The sampling probe of our blood analyzer wears and must be replaced together with its holder, from above. Please design that holder, which also joins the probe to the sample line.

Datum is the top face of the carriage arm. The arm is 12 mm thick, with a 6.1 mm hole; a thin M6 nut, 3.2 mm high, goes on from below. A slot 3.2 mm wide lets the bare probe leave the arm sideways.

The probe is a steel tube, 2 mm outside and 0.8 mm inside. Its upper end lies 1 mm above the datum. The line ends in a finger-tight 1/4-28 nut with a flat ferrule: 7 mm of thread, sealing 9 mm down.

Piercing pushes the probe up with 40 N; pulling out drags it down with 20 N. Diluted blood and saline wash pass through. Yearly need: 1,000, plus spares.

Blood and saline decide the material: 316 stainless, turned in two set-ups, the shank and probe seat first and the port second.

A 6 mm shank drops through the arm and reaches 17.2 mm below its top, so the nut gets its full height and 2 mm to spare. The nut takes the 40 N of piercing. The head, 10 mm wide and 12 mm high, takes the pull and gives the fingers a grip.

The probe sits in a 2.05 mm bore, 18.2 mm deep, which leaves a thin film for glue. The downward pull puts 20 / (π × 2 × 18.2) = 0.2 MPa on it. Upward, the probe bears on the bore's floor at about 17 MPa, so piercing doesn't load the glue.

The 1/4-28 port fills the head. Between its flat floor and the probe only 2 mm of passage remain, 1 mm wide, so little sample stays behind.

The part in CadQuery (millimetres):

```python
"""Probe hub. Drops into the arm from above. Its knurled head is the sample line's 1/4-28 port; the probe pushes on the floor of its bore."""

import cadquery as cq

LOW_PORT = (6.35, 0.907)  # 1/4-28 UNF, flat-bottomed: diameter, pitch
PORT_DEEP, PORT_FLOOR = 7, 9  # the thread, and the flat floor on which a flangeless ferrule seals
ARM_T, HUB_D, HUB_HEAD, HUB_SEAT = 12, 6, (10, 12), 1  # the probe bottoms in its hub this far above the arm
PROBE_D = 2


def port(body, thread, passage, reach):
    """A tube port: the thread, the ferrule's seat, and the passage beyond."""
    d, pitch = thread
    body = body.faces(">Z").workplane().hole(d, PORT_DEEP)
    body = body.faces(">Z").workplane().hole(round(d - pitch, 1), PORT_FLOOR)
    return body.faces(">Z").workplane().hole(passage, reach)


HUB = [(HUB_D / 2 - 0.7, -ARM_T - 5.2), (HUB_D / 2, -ARM_T - 4.5), (HUB_D / 2, 0), (HUB_HEAD[0] / 2, 0), (HUB_HEAD[0] / 2, HUB_HEAD[1])]
HUB_BORE, PASSAGE = PROBE_D + 0.05, 1

foot = HUB[0][1]
hub = (
    cq.Workplane("XZ")
    .polyline([(0, foot), *HUB, (0, HUB_HEAD[1])])
    .close()
    .revolve(360, (0, 0), (0, 1))
)
hub = cq.Workplane("XY").newObject([hub.val()])
hub = hub.faces("<Z").workplane().hole(HUB_BORE, HUB_SEAT - foot)
hub = hub.faces("<Z").edges(cq.selectors.RadiusNthSelector(0)).chamfer(0.4)
hub = port(hub, LOW_PORT, PASSAGE, HUB_HEAD[1])

result = hub
```
